Each leg of a travelling portal stands on a box-shaped base. We need the bottom plate of that box. Datum: the column's axis on the track's middle line.

1. Four guide blocks sit below at ±180 mm across and ±900 mm along, each with four M12 threads on a 60 mm square. A 3 mm resin pad lies between block and plate.
2. A block pushes up with as much as 25 kN. It is 139 mm long, but its end caps stand clear of the plate, so that it bears over 99 mm of length.
3. The box's side walls stand on the plate, with their outer faces at ±335 mm. The box runs from 1,200 mm ahead to 1,770 mm behind.
4. A gearbox stands on top, 1,640 mm behind. Its spigot is 130 mm, its flange has eight 11 mm holes on a 168 mm circle, and its 82 mm pinion hangs through the plate. Tooth force peaks at 13 kN. The gear mesh must be adjustable.
5. The cutting table takes 3 × 1.5 m.
6. Sixty a year.

The plate carries the blocks' load sideways to the walls, about 149 mm away. If 25 kN spreads at 45 degrees from the 99 mm on which the block bears, it bends a strip 397 mm wide. In 25.4 mm plate that gives 25,000 × 149 / (397 × 25.4² / 6) = 87 MPa, which S235 carries without help from cross walls.

The outline is 2,970 × 700 mm, so it fits the table in one piece. It stands 15 mm outside each wall, which leaves a ledge for the weld.

Sixteen 13.5 mm holes take the block screws from above. The resin pads make up for the plate not being machined.

The gearbox opening is 133 mm for a 130 mm spigot, so the spigot does not fix the position. The eight M10 threads have 0.5 mm of play all round in the flange's 11 mm holes, and that play sets the mesh. The full plate thickness gives these threads 25 mm of length.

The part in FreeCAD (millimetres):

```python
"""Base sole."""

import FreeCAD as App
import Part
from FreeCAD import Vector
from math import cos, radians, sin


def polar(radius, angle):
    return (radius * cos(radians(angle)), radius * sin(radians(angle)))


def ring(diameter, count, start=0):
    """A bolt circle."""
    return [polar(diameter / 2, start + 360 * k / count) for k in range(count)]


def row(pitch, count):
    return [pitch * (k - (count - 1) / 2) for k in range(count)]


def grid(x_pitch, y_pitch, x_count=2, y_count=2):
    return [(x, y) for x in row(x_pitch, x_count) for y in row(y_pitch, y_count)]


def around(centres, points):
    """A pattern repeated about each of several centres."""
    return [(cx + x, cy + y) for cx, cy in centres for x, y in points]


T25 = 25.4
CLEAR = {3: 3.4, 4: 4.5, 5: 5.5, 6: 6.6, 8: 9, 10: 11, 12: 13.5, 16: 17.5, 20: 22, 24: 28}  # ISO 273
GUIDE_45_PITCH = 60
GEARBOX_PILOT = 130
GEARBOX_SCREWS = ring(168, 8, 22.5)
X_GAUGE = 360
BASE_FRONT = -1200
BASE_REAR = 1770
BASE_WIDTH = 700
BASE_LENGTH, BASE_MID = BASE_REAR - BASE_FRONT, (BASE_REAR + BASE_FRONT) / 2
X_BLOCKS = grid(X_GAUGE, 1800)
X_DRIVE_Y = 1640


def rounds(t, *patterns):
    """Cutters for round holes through a thickness t: each pattern is (points, diameter)."""
    return [Part.makeCylinder(d / 2, t + 2, Vector(x, y, -1)) for points, d in patterns for x, y in points]


def plate(w, h, t, *holes, centre=(0, 0)):
    """A rectangle of plate or flat bar that lies on z = 0."""
    piece = Part.makeBox(w, h, t, Vector(centre[0] - w / 2, centre[1] - h / 2, 0))
    return piece.cut(rounds(t, *holes))


def block_screws(pitch, centres):
    return around(centres, grid(pitch, pitch))


drive = [(0, X_DRIVE_Y)]

result = plate(
    BASE_WIDTH, BASE_LENGTH, T25,
    (block_screws(GUIDE_45_PITCH, X_BLOCKS), CLEAR[12]),
    (drive, GEARBOX_PILOT + 3),  # room to set the pinion's mesh
    (around(drive, GEARBOX_SCREWS), 10),
    centre=(0, BASE_MID),
)
Part.show(result)
```
